- Joins a servo motor to a strain wave gear on one axis, and both to the hub of a robot's upper arm. Datum: the hub's outer face; distances outward.
- Hub: bore 112, 13 deep, open behind; twelve M6 threads on a 125 circle.
- Motor: face at −20, pilot 70 x 3, four M5 screws on a 90 circle from behind.
- Gear: seat at +5, flange 138, pilot 100 x 5, twelve M6 screws on the same 125 circle, which go on into the hub.
- The gear is open toward the motor and holds grease, which must not escape.
- Torque through the joint: 433 N·m peak. The drive warms by about 40 K.
- Quantity: 1,500 a year.

What matters is that motor and gear share one axis, so this is a turned ring with its seats round one centre. It starts as tube, which saves boring out the middle.

Steel C45 expands with the steel gear. In aluminium the 100 mm seat would open by 100 × 11e-6 × 40 = 0.04 mm when warm.

A 5 mm rim lies between gear and hub, with twelve clearance holes. The long screws clamp gear, rim and hub together, so the 433 N·m passes by friction and the rim needs no threads. Below it a spigot of 112 centres the piece in the hub and reaches 20 in to the motor. Its thick wall leaves depth for blind M5 threads, 11 deep, which grease cannot pass.

Round each pilot a groove 2 wide and 1.15 deep takes an O-ring of 1.5 cord. The two rings seal both joints of this piece against the grease.

The part in OpenSCAD (millimetres):

```openscad
// J2 motor flange. It centres the J2 motor on its gear, and both in the hub of the upper arm.
// An O-ring round each pilot keeps the grease between them.

$fn = 96;
TURNED_FN = 360;
eps = 0.5;

LEAD_IN = 0.5;  // chamfer on the rim's edges
SLIP = 0.02;  // a spigot is this much under its bore
M5_PITCH = 0.8;
M6_CLEAR = 6.6;

J2_GEAR_FLANGE = 138;
J2_GEAR_BOLTS = [125, 12];  // circle, count
J2_GEAR_BODY = [100, 5];  // diameter, depth below the flange
J2_GEAR_OUTPUT = 40;  // height of its face
MOTOR_PILOT = 70;
MOTOR_BOLTS = [90, 4, 5];  // circle, count, thread

J2_FACE = 86;  // from the middle of the upper arm to the face of the gear's output; HUB_HALF and J2_MOTOR_Y count from there too
HUB_HALF = 41;
J2_SEAT = J2_FACE - J2_GEAR_OUTPUT;
J2_MOTOR_Y = 21;
J2_SPIGOT = 112;
J2_FLANGE_BORE = MOTOR_PILOT;
ORING_SEAT = [2, 1.15];  // width, depth
J2_FLANGE_T = J2_SEAT - HUB_HALF;
J2_FLANGE_LOW = J2_MOTOR_Y - HUB_HALF;
J2_MOTOR_TAP_DEPTH = 11;

// Points on a bolt circle; they straddle the x axis.
module ring(circle, count) {
    for (k = [0 : count - 1])
        rotate([0, 0, (k + 0.5) * 360 / count])
            translate([circle / 2, 0, 0])
                children();
}

// A profile (radius, z) or (radius, z, chamfer) as plain points.
function chamfered(profile) =
    let (n = len(profile), points = [for (c = profile) [c[0], c[1]]])
    [for (k = [0 : n - 1])
        let (p = points[k], sides = [points[(k + n - 1) % n], points[(k + 1) % n]])
        each len(profile[k]) > 2
            ? [for (q = sides) p + (q - p) / norm(q - p) * profile[k][2]]
            : [p]];

// A blind thread is drilled three pitches deeper than it is tapped.
module tapped_hole(d, pitch, depth) {
    translate([0, 0, -eps])
        cylinder(d = d, h = depth + eps);
    translate([0, 0, -eps])
        cylinder(d = d - pitch, h = depth + 3 * pitch + eps);
}

module j2_flange_turning() {
    spigot = (J2_SPIGOT - SLIP) / 2;
    rim = J2_GEAR_FLANGE / 2;
    motor = J2_FLANGE_BORE / 2;
    gear = J2_GEAR_BODY[0] / 2;
    floor_z = J2_FLANGE_T - J2_GEAR_BODY[1] - 0.5;
    wide = ORING_SEAT[0];
    deep = ORING_SEAT[1];
    low = J2_FLANGE_LOW;
    top = J2_FLANGE_T;

    outside = [
        [spigot, low, 1], [spigot, 0],
        [rim, 0, LEAD_IN], [rim, top, LEAD_IN]
    ];
    // from the top down
    bore = [
        [gear + wide, top], [gear + wide, top - deep],
        [gear, top - deep, 0.3], [gear, floor_z],
        [motor, floor_z], [motor, low + deep, 0.3],
        [motor + wide, low + deep], [motor + wide, low]
    ];

    rotate_extrude($fn = TURNED_FN)
        polygon(chamfered(concat(outside, bore)));
}

difference() {
    j2_flange_turning();

    // gear bolts
    translate([0, 0, -eps])
        ring(J2_GEAR_BOLTS[0], J2_GEAR_BOLTS[1])
            cylinder(d = M6_CLEAR, h = J2_FLANGE_T + 2 * eps);

    // motor bolts
    translate([0, 0, J2_FLANGE_LOW])
        ring(MOTOR_BOLTS[0], MOTOR_BOLTS[1])
            tapped_hole(MOTOR_BOLTS[2], M5_PITCH, J2_MOTOR_TAP_DEPTH);
}
```
